- Spacer between the inner rings of two ball bearings in a lever's hub. It carries the clamping force from ring to ring.
- Datum: the inner face of one bearing; the other bearing's face is 146 mm away.
- Inner rings: 25 mm bore, 32 mm outside. The outer rings turn with the hub and must not be touched.
- The hub's bore between the bearings is 41 mm.
- A 24.98 mm shaft is pushed through after the bearings are pressed in, when the spacer can no longer be reached.
- Load: about 12.5 kN of steady clamping.
- Enclosed, greased surroundings.
- 800 a year.

Once the second bearing is in, nobody can line this spacer up by hand, so it must centre itself. A 40 mm body in the 41 mm bore can drop only 0.5 mm. The 26 mm bore leaves 0.51 mm round the shaft, so the shaft still finds its way through.

A body that wide would rub on the outer rings. Each end is therefore turned down to 32 mm over a length of 3 mm and touches the inner ring alone. The end faces see 12.5 kN / 273 mm² = 46 MPa, which plain S235 carries easily.

The piece is turned from thick tube, which saves drilling out a long bore. Its 146 mm length is the size to hold, because it sets where the inner rings stand when clamped. Zinc plating protects it in storage and in the hub.

The model, in CadQuery:

```python
"""Race sleeve. Its ends are turned down, so that they touch the inner rings only."""

import cadquery as cq

HUB = (57, 170)
BEARING = (25, 47, 12, 32)
RACE_SLEEVE, RACE_SLEEVE_NECK = (40, 26), 3  # it centres itself in the hub's bore
RACE_SLEEVE_LENGTH = HUB[1] - 2 * BEARING[2]


def turned(*corners):
    """A piece revolved about z from corners (diameter, z)."""
    return (
        cq.Workplane("XZ")
        .polyline([(d / 2, z) for d, z in corners])
        .close()
        .revolve(360, (0, 0, 0), (0, 1, 0))
    )


(d, bore), neck = RACE_SLEEVE, RACE_SLEEVE_NECK
end = [(bore, 0), (BEARING[3], 0), (BEARING[3], neck), (d, neck)]

result = turned(*end, *[(d, RACE_SLEEVE_LENGTH - z) for d, z in reversed(end)])
```
